On our driverless platform, a 20 mm mild-steel rocker plate carries a drive wheel and a castor, and swings ±1.5° on a fixed 40 mm shaft. Design the boss that joins plate and shaft.

Measure along the shaft from the inner support's face. The outer wall's face is at 139 mm, and the plate lies from 27 to 47 mm. The hole in the plate will be cut to suit you.

Two bronze bushes go in, one from each end: 44 mm outside, 30 mm long, with a flange 54 mm across and 2 mm thick. Each end also needs a shim pack, 2.3 mm nominal, and 0.2 mm of play. The tyre passes 65 mm from the shaft's axis.

The load is 4 kN across the shaft, centred between the two faces. Indoor use. We need 200 a year.

The length follows from the gap: 139 − 2 × (2 + 2.3 + 0.2) = 130 mm. Using all of it sets the bushes as far apart as possible, which keeps the wheel upright.

Each bush carries half of the 4 kN, so its pressure is 2,000 / (40 × 30) = 1.7 MPa.

The boss is S235, like the plate, so the two can be welded. It is turned from tube, which leaves little to bore out. The bore is 44 mm for the bushes and the outside 60 mm. That gives an 8 mm wall, and end faces that back the 54 mm flanges out to their rims even after the 1 mm chamfers. The chamfers also lead the bushes in.

Welding at one side of the middle pulls the tube out of true, so the bush seats are finished in line afterwards.

CAD program (OpenSCAD, mm):

```openscad
// Rocker boss. z runs along the shaft; z = 0 is the boss's middle, 69.5 mm from the inner support's face.

$fn = 96;

BOSS_D = 60;
BOSS_BORE = 44;
BOSS_L = 130;
EDGE = 1;

// The section to revolve about z. Every corner gets a lead-in chamfer.
module ring_section(outside, bore, top, bottom, edge = EDGE) {
    ro = outside / 2;
    ri = bore / 2;
    polygon([
        [ri + edge, bottom],
        [ro - edge, bottom],
        [ro, bottom + edge],
        [ro, top - edge],
        [ro - edge, top],
        [ri + edge, top],
        [ri, top - edge],
        [ri, bottom + edge]
    ]);
}

module boss() {
    rotate_extrude()
        ring_section(BOSS_D, BOSS_BORE, BOSS_L / 2, -BOSS_L / 2);
}

boss();
```
